- Twelve magnets in a small outrunner motor need a ring round them that closes their magnetic circuit and holds them against spinning loads.
- Heights in mm from the motor's mounting face.
- Magnets: 24° of arc each, 3.2 high from 3.1 to 6.3, 13.86 across their outer faces, 0.05 g each, alternating poles. The field at their inner faces, at radius 6.15, is about 1.2 T.
- Rotor cap: a 13.93 spigot enters from above, and its shoulder is at height 7.0.
- The motor's fixed foot fills the space up to 2.2.
- Speed 88,800 rpm without a propeller at 11.1 V, and more on a full pack.
- Outdoor use; 12,000 needed a year.

Flux from each magnet splits and runs both ways round the ring, so the wall must carry half a pole without saturating. Mild steel does that well, and it turns easily from tube.

Half a pole is 1.29 mm wide and 3.2 mm high at 1.2 T. Through a wall 0.8 mm thick and 4.0 mm high that makes 1.29 × 3.2 × 1.2 / 3.2 ≈ 1.55 T, which S235 carries. This gives an outside diameter of 15.5 mm on a 13.9 mm bore.

At 88,800 rpm each magnet pushes outward with about 28 N. Together with the ring's own mass that makes roughly 54 MPa of hoop stress, or up to 75 MPa on a full pack, against a yield of 235 MPa. The 0.03 mm press on the spigot adds to this at the top end. If the spigot did not give at all, the ring would stretch there by 0.03 / 13.9 ≈ 0.22%, past its yield at 0.11%. Mild steel stretches by over 20% before it breaks, so the top end would settle a little and still hold.

The ring runs from height 3.0 to 7.0, so it covers the magnets and clears the foot by 0.8 mm. A 0.2 mm chamfer at the top of the bore leads the spigot in. The steel is blackened, which alone hardly keeps rust off outdoors, so its bare faces get a thin film of wax that dries hard, once the magnets are glued in and the cap is pressed on. Oil would be flung off at these speeds.

The part in build123d (millimetres):

```python
"""Flux ring."""

from functools import cache
from build123d import *

BELL_D = 15.5
RING_Z = 3.0
RING_TOP = 7.0
RING_BORE = 13.9  # the wall carries the magnets' flux at under 1.7 T
RING_LEAD = 0.2


@cache
def make_flux_ring():
    with BuildPart() as ring:
        with BuildSketch(Plane.XY.offset(RING_Z)):
            Circle(BELL_D / 2)
            Circle(RING_BORE / 2, mode=Mode.SUBTRACT)
        extrude(amount=RING_TOP - RING_Z)
        chamfer(ring.faces().sort_by(Axis.Z)[-1].inner_wires()[0].edges(), RING_LEAD)
    return ring.part


result = make_flux_ring()
```
